Overload sensing, one per pole: a strip that bends as a heater warms it, until a screw at its free end pushes a trip bar.

Datum: the line through the two 3 mm rivets that fix it, 7.8 mm apart about the pole's centre.
- The heater's flat face is 20 mm wide and reaches 7.7 mm either side of the datum.
- Steel legs stand on both sides, 23.4 mm apart, up to 7.5 mm above the datum.
- The M2 adjusting screw sits 45 mm above the datum and 4 mm to the right, so that a key can pass a lever on the centre line. It is locked by a nut on the far side from the bar.

The screw must travel 3.2 mm to trip. That must happen at a rise of more than 77 K and less than 118 K, the heater's rise at 1.05 and 1.30 times the setting. Yearly need: 180,000.

The travel fixes the strip. It is free from the heater's edge to the screw, 45 − 7.7 = 37.3 mm. With clad strip TB 20110, 0.91 mm thick, it moves 20.8×10⁻⁶ × 37.3²/0.91 = 0.032 mm/K. The 3.2 mm then comes at about 100 K, midway in the allowed band, if the whole strip is as hot as the heater. Its free end runs cooler, so the heater must rise further, perhaps beyond the band. The screw must therefore be set nearer the bar, with the overload current flowing and not to a measured travel. The screw trims each pole, and the bar's resistance shifts the point a little, so calibration is needed.

The foot is 22 mm wide. It covers nearly all of the heater's flat face for good heat flow and keeps 0.7 mm from each steel leg. Above, the strip tapers to 8 mm round the screw, because the bending moment falls toward the end.

Thread in 0.91 mm sheet would hold little more than two turns of M2. I therefore draw a collar that adds 0.7 mm, for four turns, on the side away from the nut. That side faces the bar, so I put the strip's high-expansion layer on the other, the nut's side. Reversed, the strip would bend away from the bar and never trip it.

It is pierced, collared and blanked in one die, and stays flat. The coil is fed with its high-expansion layer toward the collar's punch, so that the collar rises from the other face. The two layers are easily confused, so the first piece from each coil is warmed: it must turn hollow on the collar's side.

CAD program (FreeCAD, mm):

```python
"""Bimetal. The line through the rivets, the brief's datum, lies at y = 25; +z points to the trip bar."""

import math

import FreeCAD as App
import Part
from FreeCAD import Vector

SIDES = (-1, 1)
HEATER_RIVETS = [(s * 3.9, 25) for s in SIDES]
BIMETAL_T = 0.91  # clad strip TB 20110, its high-expansion layer at z = 0, the nut's side
STRIKE = 70
SCREW_X = 4
BIMETAL_COLLAR = 0.7


def outline(corners):
    """A polygon, in which a third number rounds that corner."""
    points = [Vector(x, y, 0) for x, y, radius in corners]
    arcs = []
    for i, (x, y, radius) in enumerate(corners):
        p = points[i]
        u = (points[i - 1] - p).normalize()
        v = (points[(i + 1) % len(points)] - p).normalize()
        half = u.getAngle(v) / 2
        tangent = radius / math.tan(half)
        middle = p + (u + v).normalize() * (radius / math.sin(half) - radius)
        arcs.append((p + u * tangent, middle, p + v * tangent))
    edges = []
    for i, arc in enumerate(arcs):
        edges.append(Part.LineSegment(arcs[i - 1][2], arc[0]).toShape())
        edges.append(Part.Arc(*arc).toShape())
    return Part.Face(Part.Wire(edges))


BIMETAL_FACE = [(11, 18, 1), (11, 34, 5), (SCREW_X + 4, STRIKE + 4, 2), (SCREW_X - 4, STRIKE + 4, 2), (-11, 31, 5),
                (-11, 18, 1)]

strip = outline(BIMETAL_FACE).extrude(Vector(0, 0, BIMETAL_T))
for x, y in HEATER_RIVETS:
    strip = strip.cut(Part.makeCylinder(3.1 / 2, BIMETAL_T + 2, Vector(x, y, -1)))

collar = Part.makeCylinder((2 + BIMETAL_T) / 2, BIMETAL_T + BIMETAL_COLLAR, Vector(SCREW_X, STRIKE, 0))
bore = Part.makeCylinder(2 / 2, BIMETAL_T + BIMETAL_COLLAR + 2, Vector(SCREW_X, STRIKE, -1))
strip = strip.fuse(collar).removeSplitter().cut(bore)

result = strip
Part.show(result)
```
